The outer half of a prosthetic little finger; it carries the fingertip's rubber pad. Datum: joint axis, x across, y to the back, z to the tip.

- Joint: turns 20° to 85° in a fork 8.6 mm wide and 9.2 mm deep, with cheeks of 4.9 mm radius. A 3.02 mm steel pin is pressed in. It turns in two bronze bushes, which stand 0.1 mm out of the cheeks into the fork, 8.4 mm apart.
- Coupling link: 2 mm thick, eye radius 2.8 mm, on a 3 mm pin at y = -5.4, z = 2.5. It leaves between -98° and -170° from +y.
- Pad: lies under y = 0 from z = 10.5 and caps the tip from z = 34.
- Pad's core: a keel 5 mm wide and 3.8 mm high from z = 12.5, with a 6.4 mm boss at z = 16. An M2 countersunk screw enters there from the back, its head at y = 9.7.
- The neighbouring segment is 16.2 mm wide.
- Load: 50 N at z = 31, which puts up to 360 N in the link.
- 100 a year; dry, handled by visitors.

At 100 a year a mould for this shape would not pay. It is printed in PA12 powder, and its pin holes are finished afterwards.

An 8 mm tongue of 8.9 mm radius turns in the fork with 0.3 mm to spare at the floor and 0.2 mm at each side, where it meets the bushes first. The skin's shoulder stands 5.4 mm from the axis and is tilted 20°, so it clears the cheeks by 0.5 mm when the finger is open.

The link runs in a 2.4 mm slot that fans out over its sweep. Two 2.8 mm cheeks hold its pin: 360 N / (3 x 5.6 mm) = 21 MPa. The horn round the pin is drawn out toward the link's pull.

Under the back, a groove takes the keel with 0.15 mm all round and stops its top at y = 3.8. One sunk screw draws the pad up, so a worn pad comes off alone. The fine lines along the flanks are styling.

CAD program (CadQuery, mm):

```python
"""Little outer segment."""

import math
import cadquery as cq

CLEAR = {2: 2.4, 2.5: 2.9, 3: 3.4, 4: 4.5}
SUNK_HEAD = {2: 4.5, 2.5: 5.6, 3: 6.7}  # ISO 10642
LINK_T = 2
EYE_PIN = 3
EYE_ROOM = 3.2
OPEN = 5
PROXIMAL_L = 38
BOSS_R = 4.9
JOINT_GAP = 0.5
LITTLE_SHORT = 4
ANCHOR, ANCHOR_ANGLE, HORN, HORN_ANGLE, COUPLER_L = 6, 105, 6, 155, 33
HORN_R, HORN_LOBE = 3.2, (1.6, -125)  # the horn is drawn out the way that the link pulls
TONGUE_W = 8
PIN_D = 3
DISTAL_ROWS = [(z, -half, half, y0, y1, (2.5, 2.8), mid) for z, half, y0, y1, mid in [
    (-3, 8.1, -5, 12.7, 2.5), (6, 8.1, -4.6, 12.4, 2.5), (17, 7.7, -4.2, 11.3, 2.4), (27, 7.2, -4.4, 9.2, 1.8), (36, 6.7, -4.7, 7.2, 1.1),
    (41.5, 6.2, -4.4, 5.8, 0.8), (45.7, 5.1, -3.2, 4.6, 0.8), (47.8, 3.3, -1.6, 3.4, 0.9), (48.7, 1.2, 0.2, 1.8, 1)]]
DISTAL_TONGUE_R = 8.9
FINGER_PAD = dict(y=0, z0=14.5, z1=38, end=43, screw=20, head=9.7)
KEEL_W = 5
KEEL_TOP = 3.8
KEEL_PLAY = 0.15
KEEL_BOSS = 6.4
CORE_COVER = 2
DISTAL_SEAM, DISTAL_SEAM_X = [(-0.4, 0, 0.4, 14.5), (0, 12.6, 2.4, 13.4)], 7.3  # the pad's seam runs on along both flanks to the joint, past a small notch


def polar(radius, angle):
    return radius * math.cos(math.radians(angle)), radius * math.sin(math.radians(angle))


def heading(a, b):
    return math.degrees(math.atan2(b[1] - a[1], b[0] - a[0]))


def belt(plane, discs):
    """A wire that runs anticlockwise round discs (x, y, radius): no radius is a corner."""
    discs = [(d[0], d[1], d[2] if len(d) > 2 else 0) for d in discs]
    pairs = list(zip(discs, discs[1:] + discs[:1]))
    outs = [heading(a, b) - math.degrees(math.acos((a[2] - b[2]) / math.dist(a[:2], b[:2]))) for a, b in pairs]

    def on(disc, angle):
        dx, dy = polar(disc[2], angle)
        return disc[0] + dx, disc[1] + dy

    outline = cq.Workplane(plane).moveTo(*on(discs[0], outs[-1]))
    for (a, b), before, out in zip(pairs, outs[-1:] + outs, outs):
        if a[2]:
            sweep = (out - before) % 360
            outline = outline.threePointArc(on(a, before + sweep / 2), on(a, out))
        outline = outline.lineTo(*on(b, out))
    return outline.close()


def oblong(plane, x0, y0, x1, y1):
    return plane.center((x0 + x1) / 2, (y0 + y1) / 2).rect(x1 - x0, y1 - y0)


def section(z, x0, x1, y0, y1, n, mid):
    """The outline of a row: two halves of superellipses that meet on the widest line."""
    x, half, edges = (x0 + x1) / 2, (x1 - x0) / 2, []
    turns = [k * math.pi / 400 for k in range(401)]
    for high, power in zip((y1 - mid, y0 - mid), n):
        fine = [cq.Vector(x + half * math.copysign(abs(math.cos(t)) ** (2 / power), math.cos(t)), mid + high * math.sin(t) ** (2 / power) * (0 < k < 400), z) for k, t in enumerate(turns)]
        run = [0]
        for a, b in zip(fine, fine[1:]):
            run.append(run[-1] + (b - a).Length)
        points = [fine[0]]
        for k in range(1, 12):
            s = run[-1] * k / 12
            i = sum(r <= s for r in run) - 1
            points.append(fine[i] + (fine[i + 1] - fine[i]) * ((s - run[i]) / (run[i + 1] - run[i])))
        points.append(fine[-1])
        ways = [cq.Vector(0, math.copysign(run[-1] / 12, way * high), 0) for way in (1, -1)]
        edges.append(cq.Edge.makeSpline(points, tangents=ways, parameters=[float(k) for k in range(13)], scale=False))
    return cq.Wire.assembleEdges(edges)


def body(rows, count=24):
    """A smooth solid along z through rows, which it never overshoots."""
    flat = [[*r[:5], *r[5], r[6]] for r in rows]
    steps = [math.hypot(b[0] - a[0], max(abs(v - u) for u, v in zip(a[1:5], b[1:5]))) for a, b in zip(flat, flat[1:])]
    rates = [[(v - u) / h for u, v in zip(a, b)] for a, b, h in zip(flat, flat[1:], steps)]
    slopes = [rates[0], *([2 * p * q / (p + q) if p * q > 0 else 0 for p, q in zip(a, b)] for a, b in zip(rates, rates[1:])), rates[-1]]
    wires = []
    for i in range(count):
        s, k = i * sum(steps) / (count - 1), 0
        while k < len(steps) - 1 and s > steps[k]:
            s, k = s - steps[k], k + 1
        t, h = s / steps[k], steps[k]
        r = [(1 + 2 * t) * (1 - t) ** 2 * a + t * (1 - t) ** 2 * h * p + t * t * (3 - 2 * t) * b + t * t * (t - 1) * h * q for a, b, p, q in zip(flat[k], flat[k + 1], slopes[k], slopes[k + 1])]
        wires.append(section(*r[:5], r[5:7], r[7]))
    return cq.Workplane(obj=cq.Solid.makeLoft(wires))


def middle_angle(angle):
    joint, anchor = polar(PROXIMAL_L, 90 + angle), polar(ANCHOR, ANCHOR_ANGLE)
    far = math.dist(joint, anchor)
    spread = math.degrees(math.acos((far ** 2 + HORN ** 2 - COUPLER_L ** 2) / (2 * far * HORN)))
    return (heading(joint, anchor) - spread - HORN_ANGLE - angle) % 360


HORN_AT = polar(HORN, HORN_ANGLE)


def pad_side(pad, shift=0.0, more=0.0):
    seam = [(-12, pad["z0"] - 4), (pad["y"], pad["z0"]), (pad["y"], pad["z1"]), (20, pad["z1"])]
    return (
        cq.Workplane("YZ", origin=(0, 0, shift - more))
        .polyline([*seam, (20, 60), (-12, 60)])
        .close()
        .extrude(12, both=True)
    )


def keel(pad, shift=0.0, more=0.0):
    """The core's keel, and the boss of its insert; with more, their groove."""
    top = (0, pad["y"] + KEEL_TOP, shift)
    bar = (
        oblong(cq.Workplane("XZ", origin=top), -KEEL_W / 2 - more, pad["z0"] + CORE_COVER - more, KEEL_W / 2 + more, pad["end"])
        .extrude(KEEL_TOP + 1)
        .edges("|Y")
        .fillet(1 + more)
    )
    boss = cq.Workplane("XZ", origin=top).center(0, pad["screw"]).circle(KEEL_BOSS / 2 + more).extrude(KEEL_TOP + 1)
    return bar.union(boss)


def pad_seat(part, pad, shift=0.0):
    """Takes the room of the pad and its core out of a segment, and the screw's hole."""
    z = pad["screw"] + shift
    return (
        part.cut(pad_side(pad, shift, 0.1))
        .cut(keel(pad, shift, KEEL_PLAY))
        .copyWorkplane(cq.Workplane("ZX", origin=(0, pad["head"], z)))
        .pushPoints([(0, 0)])
        .cskHole(CLEAR[2], SUNK_HEAD[2], 90, pad["head"] - pad["y"])
        .copyWorkplane(cq.Workplane("ZX", origin=(0, pad["head"] + 4, z)))
        .pushPoints([(0, 0)])
        .hole(SUNK_HEAD[2] + 0.2, 4)
    )


short = LITTLE_SHORT

# the tongue, with its horn for the coupling link
lobe = [a + b for a, b in zip(HORN_AT, polar(*HORN_LOBE))]
tongue = (
    belt("YZ", [(*HORN_AT, HORN_R), (*lobe, HORN_R), polar(12, -60), (12, 0), (9, 9), (-3, 9)])
    .extrude(TONGUE_W / 2, both=True)
    .intersect(cq.Workplane("YZ").circle(DISTAL_TONGUE_R).extrude(TONGUE_W / 2, both=True))
)

beyond_shoulder = (
    cq.Workplane("XY")
    .workplane(offset=BOSS_R + JOINT_GAP)
    .rect(100, 100)
    .extrude(100)
    .rotate((0, 0, 0), (1, 0, 0), -middle_angle(OPEN))
)
segment = tongue.union(body(DISTAL_ROWS).translate((0, 0, -short)).intersect(beyond_shoulder))

fan = [(HORN_AT[0] + y, HORN_AT[1] + z, EYE_ROOM) for y, z in [(0, 0), polar(12, -170), polar(12, -98)]]
segment = segment.cut(belt("YZ", fan).extrude(LINK_T / 2 + 0.2, both=True))
segment = pad_seat(segment, FINGER_PAD, -short)

for side in (-1, 1):
    for line in DISTAL_SEAM:
        flank = cq.Workplane("YZ", origin=(side * DISTAL_SEAM_X, 0, -short))
        segment = segment.cut(oblong(flank, *line).extrude(2 * side))

segment = (
    segment.copyWorkplane(cq.Workplane("YZ", origin=(5, 0, 0)))
    .pushPoints([(0, 0)])
    .hole(PIN_D, 10)
    .pushPoints([HORN_AT])
    .hole(EYE_PIN, 10)
)

result = segment
```
